Datum: floor under the drive axle; x left, y rearward, z up (mm).
- Job: close the back of an indoor cleaning robot, splashed with detergent. 1,500 a year.
- Back plate face at y 235: M5 nuts at x ±130, z 320; M6 nuts for a push handle at x ±130, z 790. The handle has 22 mm feet; its bar's inner side is at y 290, and fingers need 35 behind it.
- Side ribs: M4 nuts 18 behind the front seam, at z 340, 610, 820.
- Flush with the front cover at y −130: half width 278 at z 203, about 241 at z 868.
- Skirt below ends at z 202. Cap above starts at z 869 (y −135), 854 (y 100), 837 (y 320).
- Must reach through: charging block 118 × 38 at z 380; couplings of 38 at x ±116, z 400; infrared link of 22 at z 435; 38 mm drain hose at x 203, rising in a bend from y 178, z 340 to y 296, z 458, with its clip's foot at y 256, z 780, on an M4 screw; camera view at z 667, through a pane 64 × 32 × 2 glued in from inside with its outer face at y 281, and a 56 × 24 frame on that face.
- Warm air must escape.
- Dock face: y 330.

The shell needs a smooth outside and deep seats inside that reach the back plate. Injection-moulded ABS gives both faces in one shot, which pays at 1,500 a year. The wall is 4 mm, and the flanks lean at least 1° so that the part leaves the mould rearward.

The skin bulges to about y 298, well short of the dock. Four drafted wells run in from it, and their 4 mm floors lie on the back plate at y 235: two take M5 screws, two the handle's feet. Between the handle's feet is a pocket 200 × 76 with its floor at y 255, which leaves the 35 mm for fingers.

Openings are 6 mm larger than the charging block and couplings, so they clear by 3 all round. Ten slots of 50 × 5 let air out. The six side screw holes point across the mould's pull, so they are drilled afterwards, as is the 25 mm hole for the infrared link.

The model, in CadQuery:

```python
"""Rear shell."""

import math
import cadquery as cq

WALL = 4
SPLIT_Y = -130  # front and rear mouldings meet at the widest line
SEAM = 1
DRAFT = 1
ROOT_R, WELL_R = 2, 1.5  # half a wall, in the corners where a moulding's walls meet and at its thinner screw wells
BODY_Z = 203
FRONT = [(170, 170, 279, 380, 122, 3.1), (300, 300, 277, 385, 132, 3.1), (470, 470, 271, 385, 160, 3.0), (610, 610, 264, 378, 190, 2.9), (750, 760, 253, 364, 220, 2.75),
         (850, 875, 240, 348, 228, 2.65), (900, 935, 230, 337, 228, 2.6), (924, 963, 223, 327, 225, 2.6), (942, 980, 213, 311, 218, 2.65), (956, 990, 196, 285, 215, 2.7),
         (978, 996, 147, 205, 155, 2.7), (992, 999, 85, 110, 82, 2.7), (1000, 1000, 16, 16, 12, 2.5)]
REAR = [(170, 170, 279, 425, 130, 3.2), (300, 300, 277, 428, 135, 3.2), (470, 470, 271, 427, 140, 3.2), (610, 610, 264, 422, 145, 3.2), (755, 760, 253, 414, 150, 3.2),
        (865, 875, 240, 404, 150, 3.2), (922, 935, 230, 396, 150, 3.2), (946, 963, 223, 388, 148, 3.2), (962, 980, 213, 374, 144, 3.2), (972, 990, 196, 350, 136, 3.2),
        (984, 996, 147, 255, 110, 3.0), (993, 999, 85, 135, 70, 2.8), (1000, 1000, 16, 16, 12, 2.5)]
RINGS = [2, 3, 5, 11, 6, 3, 2, 2, 2, 2, 2, 2]  # sections between one row and the next
LEVELS = [k + j / count for k, count in enumerate(RINGS) for j in range(count)] + [len(RINGS)]
STATIONS = [0, 3, 6, 8, 10, 11.5, 13, 14.5, 16, 17.5, 19, 21, 23, 25, 27, 29, 31, 33, 35, 37, 38.5, 40]  # closer together at the scoop's flanks
ACROSS = [-k / 40 for k in STATIONS[:0:-1]] + [k / 40 for k in STATIONS]
FLANK_BOW = 4
CAP_EDGE = [(-135, 868), (100, 853), (320, 836)]


def row_at(v):
    """The ring at v (row number and fraction), on curves through the rows that never overshoot them."""
    steps = [math.dist((a[0], a[3]), (b[0], b[3])) for a, b in zip(FRONT, FRONT[1:])]
    rates = [[(q - p) / h for p, q in zip(a, b)] for a, b, h in zip(REAR, REAR[1:], steps)]
    slopes = [rates[0], *([2 * p * q / (p + q) if p * q > 0 else 0 for p, q in zip(a, b)] for a, b in zip(rates, rates[1:])), rates[-1]]
    k = min(max(int(v), 0), len(steps) - 1)
    t, h = v - k, steps[k]
    return [(1 + 2 * t) * (1 - t) ** 2 * a + t * (1 - t) ** 2 * h * p + t * t * (3 - 2 * t) * b + t * t * (t - 1) * h * q
            for a, b, p, q in zip(REAR[k], REAR[k + 1], slopes[k], slopes[k + 1])]


def skin_point(u, v):
    """A point of the rear skin: u runs from the middle (0) over the corner (0.8) to the widest line (1), v up the rows."""
    z_end, z_side, half, reach, corner, n = row_at(v)
    turn = min(abs(u) / 0.8, 1) * math.pi / 2
    a, b = 0.55 * math.sin(turn), math.cos(turn)
    size = (a ** n + b ** n) ** (1 / n)
    out = (reach - corner + corner * b / size) if abs(u) <= 0.8 else (reach - corner) * (1 - abs(u)) / 0.2
    lean = out * math.tan(math.radians(DRAFT)) + FLANK_BOW * (out / 250) ** 2
    x = math.copysign(a / size * (half - lean * half / 250), u)
    share = out / reach
    z = z_side + (z_end - z_side) * (0.2 * share + 0.8 * share * abs(share))
    return cq.Vector(x, SPLIT_Y + out, z)


def skin_normal(u, v):
    across, up = skin_point(u + 0.002, v) - skin_point(u - 0.002, v), skin_point(u, v + 0.01) - skin_point(u, v - 0.01)
    return across.cross(up).normalized() * -1


def on_skin(y, z):
    """The point of the skin at y and z (x >= 0), and its outward normal."""
    def miss(u, v):
        point = skin_point(u, v)
        return point.y - y, point.z - z

    u, v = min(((i / 20, j / 4) for i in range(21) for j in range(48)), key=lambda p: math.hypot(*miss(*p)))
    for _ in range(12):
        (p, q), (pu, qu), (pv, qv) = miss(u, v), miss(u + 1e-4, v), miss(u, v + 1e-4)
        a, b, c, d = (pu - p) / 1e-4, (pv - p) / 1e-4, (qu - q) / 1e-4, (qv - q) / 1e-4
        u, v = u - (d * p - b * q) / (a * d - b * c), v - (a * q - c * p) / (a * d - b * c)
    return skin_point(u, v), skin_normal(u, v)


def ring(v, depth):
    """The points of one half of a section, depth under the outer face; the first and the last section are flat."""
    if v == len(RINGS):
        return [skin_point(u, v) - cq.Vector(0, 0, depth) for u in ACROSS]
    points = [skin_point(u, v) - skin_normal(u, v) * depth for u in ACROSS]
    return points if v else [cq.Vector(p.x, p.y, FRONT[0][0] - depth) for p in points]


def skin(depth=0):
    """The rear half of the body as a solid, depth under the outer face; it runs a little past the widest line."""
    sections = []
    for v in LEVELS:
        points = ring(v, depth)
        points[0].y = points[-1].y = SPLIT_Y - (0.3 + depth / 10)
        sections.append(cq.Wire.assembleEdges([cq.Edge.makeSpline(points, parameters=ACROSS), cq.Edge.makeLine(points[-1], points[0])]))
    return cq.Workplane(obj=cq.Solid.makeLoft(sections))


BACK_Y = 235
SEAM_TABS = (340, 610, 820)
TAB_REACH = 18
SEAM_HOLE = 4.5
REAR_WELLS = [(s * 130, 320) for s in (-1, 1)]
HANDLE_X, HANDLE_Z, POCKET_Y = 130, 790, 255  # a pocket leaves 35 for the fingers behind the bar
CONTACT_Z, LINK_Z, FILLER_AT, DRAIN_AT = 380, 435, (-116, 400), (116, 400)  # the water couplings lie well to the side of the pads
REAR_WINDOW_Y = 281
REAR_WINDOW_Z = 667
VENTS = [(s * 60, 535 + 14 * k) for s in (-1, 1) for k in range(5)]
LINK_HOLE, DUMP_X, DUMP_EXIT_Z, CLIP_Y, CLIP_Z = 25, 203, 400, 256, 780  # the dump hose leaves by the rear corner and stands in a clip
WINDOW_W = 56
WINDOW_H = 24


def slab(y0, y1, z0=0, z1=1200):
    return cq.Solid.makeBox(800, y1 - y0, z1 - z0, cq.Vector(-400, y0, z0))


def peg(at, d0, d1, length):
    """A drafted round from at towards the back."""
    return cq.Solid.makeCone(d0 / 2, d1 / 2, length, cq.Vector(*at), cq.Vector(0, 1, 0))


def lofted_peg(at, way, d0, d1, length):
    """A drafted round from at along way, as a loft, for where it runs out through the lofted skin."""
    foot, way = cq.Vector(*at), cq.Vector(*way)
    circles = [cq.Wire.makeCircle((d0 + (d1 - d0) * t) / 2, foot + way * (length * t), way) for t in (0, 0.5, 1)]
    return cq.Workplane(obj=cq.Solid.makeLoft(circles))


def side_zone(edge, z_far):
    """All that lies between a seam and the height z_far."""
    return cq.Workplane("YZ").spline(edge).lineTo(edge[-1][0], z_far).lineTo(edge[0][0], z_far).close().extrude(400, both=True)


def facing_back(at):
    return cq.Workplane(cq.Plane(at, (1, 0, 0), (0, 1, 0)))


def rounded(w, h, r):
    return cq.Sketch().rect(w, h).vertices().fillet(r)


def funnel(at, w, h, r, length, taper):
    """A drafted opening of w x h from at towards the back."""
    return facing_back(at).placeSketch(rounded(w, h, r)).extrude(length, taper=taper)


def lofted_funnel(at, w, h, r, length, taper):
    """The same as a loft, for where it runs out through the lofted skin."""
    sections = []
    for t in (0, 0.5, 1):
        grow = -t * length * math.tan(math.radians(taper))
        sections.append(rounded(w + 2 * grow, h + 2 * grow, r + grow).moved(cq.Location(cq.Vector(0, 0, t * length))))
    return facing_back(at).placeSketch(*sections).loft()


def eased(recess, r):
    """A pocket or well that opens to the back, with the edge of its floor rounded."""
    return recess.faces("<Y").edges().fillet(r)


def seam_screws():
    """Where the cover's screws stand on the skin, with its normal there."""
    seats = [on_skin(SPLIT_Y + TAB_REACH, z) for z in SEAM_TABS]
    return [(cq.Vector(s * p.x, p.y, p.z), cq.Vector(s * n.x, n.y, n.z)) for p, n in seats for s in (-1, 1)]


def pocket(grow):
    return eased(funnel((0, POCKET_Y - grow, HANDLE_Z - 4), 200 + 2 * grow, 76 + 2 * grow, 16 + grow, 45, -4), ROOT_R + grow)


def pad(wall):
    return lofted_peg((DUMP_X, CLIP_Y - wall, CLIP_Z), (0, -1, 0), 26 - 2 * wall, 30 - 2 * wall, 60)


def opening(x, z, w, h, r):
    return funnel((x, BACK_Y + 5, z), w, h, r, 70, -1).val()


wells = [(x, z, 15, WELL_R) for x, z in REAR_WELLS] + [(s * HANDLE_X, HANDLE_Z, 24, 1) for s in (-1, 1)]

outer = skin().union(pad(0)).cut(pocket(0))
outer = outer.cut(lofted_funnel((0, REAR_WINDOW_Y - 6, REAR_WINDOW_Z), WINDOW_W - 2, WINDOW_H - 2, 3, 26, -12))
for x, z, d, r in wells:
    outer = outer.cut(eased(lofted_peg((x, BACK_Y + WALL, z), (0, 1, 0), d, d + 4, 80), r))

room = skin(WALL).union(pad(WALL)).cut(pocket(WALL - 0.5))
for x, z, d, _ in wells:
    room = room.cut(lofted_peg((x, BACK_Y, z), (0, 1, 0), d + 6, d + 10, 80))
# the rims where the pocket and the wells run out through the skin
room = room.edges(cq.selectors.BoxSelector((-160, 260, 290), (160, 310, 850), boundingbox=True)).fillet(ROOT_R)
room = room.cut(lofted_funnel((0, REAR_WINDOW_Y, REAR_WINDOW_Z), WINDOW_W + 8, WINDOW_H + 8, 7, 20, -12))

openings = [opening(0, CONTACT_Z, 124, 44, 6), opening(DUMP_X, DUMP_EXIT_Z, 44, 132, 21), *(opening(x, z, 44, 44, 21) for x, z in (FILLER_AT, DRAIN_AT)),
            *(opening(x, z, 50, 5, 2) for x, z in VENTS)]
openings += [peg((x, BACK_Y - 2, z), 6.6, 6.8, 8) for x, z, *_ in wells] + [peg((DUMP_X, CLIP_Y - 6, CLIP_Z), 4.5, 4.7, 8)]

# A moulding: its outer body, less the room inside it and what is open.
cover = (
    outer.cut(side_zone(CAP_EDGE, 1100))
    .cut(slab(-200, 400, 100, BODY_Z))
    .cut(slab(-200, SPLIT_Y + SEAM / 2))
    .cut(cq.Compound.makeCompound(openings))
    .cut(room)
)
for p, n in seam_screws():
    cover = cover.cut(cq.Solid.makeCylinder(SEAM_HOLE / 2, 8, p + n * 2, n * -1))
cover = cover.cut(cq.Solid.makeCylinder(LINK_HOLE / 2, 80, cq.Vector(0, BACK_Y, LINK_Z), cq.Vector(0, 1, 0)))

result = cover
```
